Inside a show drone, this part guides the sliding battery and carries its latch, its plug and the power board above. From the body's centre (y toward the tail) and the ground, in mm, it stands on bosses at (±26.5, ±13, 43.3); the pack slides on rails on the body's floor, at 39.5, and is 42 wide with its top at 82.5 and its nose at y = -37; the plug's body, 17 x 4, comes down from above at y = -40.5 with its blades at 77.5, the longest of which reach back to y = -31; and the board's underside rests at 89, on screws at (±13, -33) and (±19.5, 16). The latch, 17 wide, turns 14 degrees on a 2 x 22 pin at (y 37.3, height 85.6), under a 4 mm coil spring at y = 29.5 that is 6.5 long from 87.2 up. A thumb may press the latch with 50 N, the plug takes about 15 N, and the battery beside it calls for a flame-resistant part; 20,000 a year.

One moulding holds pack, plug and latch in line, so their fit doesn't depend on how the body closes. PC-ABS V0 gives the flame resistance.

The main shape is a tunnel with 1.2 mm walls, open below so that the core draws out. It leaves the pack at least 0.2 mm a side, which the draft widens toward the feet, and 0.3 mm above. At the front a pocket holds the plug with 0.1 mm a side, so the push of 15 N goes into the bay and not into the plug's solder joints. The roof's slot for the blades runs back to y = -30.7, 0.3 mm behind the tips of the longest: if it ended level with them, at y = -31, they could catch on it as the plug comes down.

At the rear, two cheeks about 2.2 mm thick carry the pin. Their bores are drilled after moulding, which saves side cores. A hood over them backs the spring, and a short stud centres it. Two lugs under the hood stop the latch at 14 degrees, so a 50 N thumb meets a firm stop and doesn't crush the spring. Hollow buttresses lead that load from the cheeks to the side walls.

Four posts carry the board over the roof.

The part in FreeCAD (millimetres):

```python
"""Battery bay."""

import math

import FreeCAD as App
import Part
from FreeCAD import Vector

CORNERS = [(-1, -1), (1, -1), (1, 1), (-1, 1)]  # signs of x and y at four symmetrical places
WALL, RIB, DRAFT = 1.3, 0.9, 1
FLOOR = 37
WAIST = (47, 10, 42, 13, 45, 7, 4, 5.5)
BOSS_D = 4.4
PILOT_D = 1.6
CLEAR_D = 2.2
WELL_END = 1.5
PILOT_DEEP = 5.2
PACK_NOSE = -37
PACK_TOP = 82.5
BLADE_Z = 77.5
CONNECTOR_WIDE = 17
CONNECTOR_DEEP = 4
BAY_WALL, BAY_HALF, BAY_LONG, BAY_SCREWS = 1.2, 21.2, 27, (26.5, 13)
BAY_FOOT = FLOOR + WALL + 5
ROOF = PACK_TOP + 1.5
BUTTRESS = (6.8, 6.8)
LATCH_WIDE = 17
PIVOT = (37.3, 85.6)
PIN_D = 2
PIN_LONG = 22
LATCH_LIFT = 14
TOOTH = 25.3
LATCH_ARM = 3.2
LATCH_PLAY = 0.3
SPRING_Y = 29.5
SPRING_D = 4
SPRING_FITTED = 6.5
POWER_Z = 89
POWER_SCREWS = [(13, -33), (19.5, 16)]


def tan(degrees):
    return math.tan(math.radians(degrees))


def square(x, y):
    return [(a * x, b * y) for a, b in CORNERS]


def both_sides(points):
    """An outline from its right half."""
    return list(points) + [(-x, y) for x, y in reversed(points)]


def prism(points, way):
    """A closed outline of 3D points, extruded by the vector way."""
    return Part.Face(Part.makePolygon(points + points[:1])).extrude(way)


def drafted_block(wide, long, y, z, high):
    """A block on the height z, centred on (0, y), that gets narrower upward."""
    lean = high * tan(DRAFT)
    block = Part.makeWedge(-wide / 2, 0, -long / 2, -long / 2 + lean, -wide / 2 + lean,
                           wide / 2, high, long / 2, long / 2 - lean, wide / 2 - lean)
    block.Placement = App.Placement(Vector(0, y, z), App.Rotation(Vector(1, 0, 0), 90))
    return block


def posts(places, d, tip, root, draft=DRAFT):
    """Drafted round bosses, or the holes of core pins: d across at the height tip, and wider toward root."""
    high = abs(root - tip)
    return [Part.makeCone(d / 2, d / 2 + high * tan(draft), high, Vector(x, y, tip), Vector(0, 0, root - tip)) for x, y in places]


def rib(a, b, tip, root, thick=RIB):
    """A drafted rib from a to b, so thick at the height tip."""
    along, grow = Vector(*b) - Vector(*a), 2 * abs(root - tip) * tan(DRAFT / 2 + 0.1)
    middle = (Vector(*a) + Vector(*b)) * 0.5
    ahead = along * (1 / along.Length)
    aside = Vector(-ahead.y, ahead.x, 0)
    ends = []
    for z, g in ((tip, 0), (root, grow)):
        points = [middle + Vector(0, 0, z) + ahead * x + aside * y for x, y in square((along.Length + g) / 2, (thick + g) / 2)]
        ends.append(Part.makePolygon(points + points[:1]))
    return Part.makeLoft(ends, True, True)


PLUG_Y = PACK_NOSE - 1.45 - CONNECTOR_DEEP / 2
POWER_POSTS = [(side * x, y) for x, y in POWER_SCREWS for side in (-1, 1)]
HOOD = ROOF + LATCH_ARM + SPRING_FITTED


def bay_tunnel(grow, past=0):
    """The bay's hat section, grown out from its inside."""
    lean = (ROOF - BAY_FOOT) * tan(DRAFT)
    outline = both_sides([(BAY_HALF + grow + lean, BAY_FOOT - past), (BAY_HALF + grow, ROOF - BAY_WALL + grow)])
    return prism([Vector(x, -60, z) for x, z in outline], Vector(0, 120, 0))


def plug_pocket():
    """The guide that takes the battery plug from above, and the slot for its blades."""
    return rib((-CONNECTOR_WIDE / 2 - 0.1, PLUG_Y), (CONNECTOR_WIDE / 2 + 0.1, PLUG_Y), BLADE_Z - 3.2, ROOF + 1, CONNECTOR_DEEP + 0.2).fuse(
        rib((-7, PACK_NOSE + 2.35), (7, PACK_NOSE + 2.35), BLADE_Z - 3.2, ROOF + 1, 7.7))  # ends 0.3 behind the longest blades' tips


def latch_gap():
    return rib((0, TOOTH - 1), (0, WAIST[2]), HOOD, ROOF - 2, LATCH_WIDE + 2 * LATCH_PLAY)


def buttresses(inset=0):
    """Hollow boxes that lead the latch's load from its cheeks into the side walls. With an inset: their rooms, open below."""
    long, high = BUTTRESS
    near, far, y = LATCH_WIDE / 2 + 2 * LATCH_PLAY + 2 * inset, BAY_HALF + BAY_WALL - 0.15 - 1.1 * inset, BAY_LONG - long / 2 - 0.2
    return [rib((side * near, y), (side * far, y), ROOF + high - inset, ROOF - 0.3 - 2 * inset, long - 2 * inset) for side in (-1, 1)]


def latch_stops():
    """Two lugs under the hood that the latch's arm meets when it is open; the spring goes in between them."""
    def lifted(y):
        return y, PIVOT[1] + (ROOF + LATCH_ARM - PIVOT[1]) / math.cos(math.radians(LATCH_LIFT)) + (PIVOT[0] - y) * tan(LATCH_LIFT)

    outline = [lifted(TOOTH + 0.4), lifted(TOOTH + 1.9), (TOOTH + 2, HOOD + 0.3), (TOOTH + 0.3, HOOD + 0.3)]
    lug = prism([Vector(SPRING_D / 2 + 1, y, z) for y, z in outline], Vector(LATCH_WIDE / 2 - SPRING_D / 2, 0, 0))
    return [lug, lug.mirror(Vector(0, 0, 0), Vector(1, 0, 0))]


def battery_bay_moulding():
    bay = drafted_block(60, 2 * BAY_LONG + 1.2, 0, BAY_FOOT, ROOF - BAY_FOOT).common(bay_tunnel(BAY_WALL))
    outline = both_sides([(9.9, PLUG_Y - 3.4), (BAY_HALF, -BAY_LONG - 3), (BAY_HALF, BAY_LONG + 3), (PIN_LONG / 2 + 0.1, PIVOT[0] + 2.4)])
    roof = prism([Vector(x, y, ROOF - BAY_WALL) for x, y in outline], Vector(0, 0, BAY_WALL))
    feet = []
    for x, y in square(BAY_SCREWS[0] - 2, BAY_SCREWS[1]):
        foot = Part.makeBox(10, 7, WELL_END, Vector(x - 5, y - 3.5, BAY_FOOT))
        feet.append(foot.makeFillet(2.5, [e for e in foot.Edges if e.BoundBox.ZLength > WELL_END / 2]))
    bay = bay.multiFuse([roof, *feet]).removeSplitter()
    bay = bay.cut(bay_tunnel(0, 1))
    bay = bay.cut([Part.makeCylinder(CLEAR_D / 2, 5, Vector(x, y, BAY_FOOT - 2.5)) for x, y in square(*BAY_SCREWS)])
    bay = bay.fuse(rib((-9.75, PLUG_Y), (9.75, PLUG_Y), BLADE_Z - 4.4, ROOF - 0.6, CONNECTOR_DEEP + 2.5)).removeSplitter()
    bay = bay.cut(plug_pocket())
    bay = bay.multiFuse(posts(POWER_POSTS, BOSS_D, POWER_Z, ROOF - 0.3)).removeSplitter()
    bay = bay.cut(posts(POWER_POSTS, PILOT_D, POWER_Z - PILOT_DEEP, POWER_Z, 0.5))
    # Cheeks and hood of the latch
    hood = drafted_block(PIN_LONG + 0.2, PIVOT[0] + 2.4 - TOOTH, (TOOTH + PIVOT[0] + 2.4) / 2, ROOF, HOOD + BAY_WALL - ROOF)
    bay = bay.fuse(hood).removeSplitter()
    bay = bay.multiFuse(buttresses()).removeSplitter()
    bay = bay.cut([latch_gap(), *buttresses(BAY_WALL)])
    outline = [(SPRING_Y + 3, HOOD + 2), (SPRING_Y + 3.2, HOOD - 0.1), (WAIST[2], PIVOT[1] + 1.5), (WAIST[2], HOOD + 2)]
    bay = bay.cut(prism([Vector(-PIN_LONG, y, z) for y, z in outline], Vector(2 * PIN_LONG, 0, 0)))
    bay = bay.multiFuse(posts([(0, SPRING_Y)], SPRING_D - 1.3, HOOD - 1, HOOD + 0.3)).removeSplitter()
    return bay.multiFuse(latch_stops()).removeSplitter()


bay = battery_bay_moulding()
bay = bay.cut(Part.makeCylinder(PIN_D / 2, PIN_LONG + 2, Vector(-PIN_LONG / 2 - 1, *PIVOT), Vector(1, 0, 0)))

result = bay.removeSplitter()
Part.show(result)
```
